- Job: tie the two long beams of a robot's floor track together, and hold the fixed end of its cable chain.
- Datum: the track's middle line, at the member's own mid-length.
- The beams' inner faces are 295 mm to either side.
- The beams carry the carriage and robot, 1,650 kg in all, on rails 417.5 mm from the middle line, and stand on feet 545 mm from it.
- A steel bar that carries the drive rack lies across the top, from 15 mm left to 45 mm right. It can push with 6 kN along the track.
- The chain's end bracket rests on top, over a 3 mm tray. Its four holes, for M8, form a rectangle 160 mm across the track by 40 mm along it, centred 150 mm left.
- The chain drags with about 150 N.
- The bed's earth wire also ends here, with an M6 ring.
- Needed: 100 a year, indoors.

The chain's holes lie 40 mm apart along the track, so the top must be wide enough to take them clear of its rounded edges. A 120 mm square tube with 15 mm corners leaves a 90 mm flat. It also gives the rack bar a broad seat to be welded to.

The robot's weight is the main load. It bears on the beams 127.5 mm inside their feet, so they would roll inward, and the member between them is bent. Half the weight on one member alone is 8.1 kN × 127.5 = 1,030 N m, over a section modulus of 140 cm³: 7 MPa. An arm stretched out over one side puts several times as much on that rail; five times would be 37 MPa. The rack's push, taken at mid-length with free ends, adds 6 kN × 590 / 4 = 885 N m, or 6 MPa. Together that is 43 MPa, against a yield of 355. Stiffness is ample.

The wall is 10 mm, so that M8 threads can be cut straight through it. Four of them take the chain's bracket, and no nut has to be held inside the tube. An M6 thread 200 mm right of the middle takes the earth wire, clear of the rack bar.

The piece is S355 tube, sawn square to 590 mm, drilled and tapped, then welded between the beams.

The part in CadQuery (millimetres):

```python
"""Anchor member."""

import cadquery as cq

BEAM = 200
BEAM_X = 395
MEMBER = 120
MEMBER_WALL = 10
MEMBER_R = 15
MEMBER_HALF = BEAM_X - BEAM // 2
CHAIN_X = -150
CHAIN_SCREWS = [(-80, -20), (-80, 20), (80, -20), (80, 20)]
ANCHOR_HOLES = [(CHAIN_X + x, y) for x, y in CHAIN_SCREWS]
BED_EARTH = [(200, 0)]


def square_tube(size, wall, r, half):
    bore = size - 2 * wall
    inside = cq.Workplane("XY").box(2 * half, bore, bore).edges("|X").fillet(r - wall)
    return cq.Workplane("XY").box(2 * half, size, size).edges("|X").fillet(r).cut(inside)


result = (
    square_tube(MEMBER, MEMBER_WALL, MEMBER_R, MEMBER_HALF)
    .copyWorkplane(cq.Workplane("XY", origin=(0, 0, MEMBER / 2)))
    .pushPoints(ANCHOR_HOLES)
    .hole(8, MEMBER_WALL)
    .pushPoints(BED_EARTH)
    .hole(6, MEMBER_WALL)
)
```
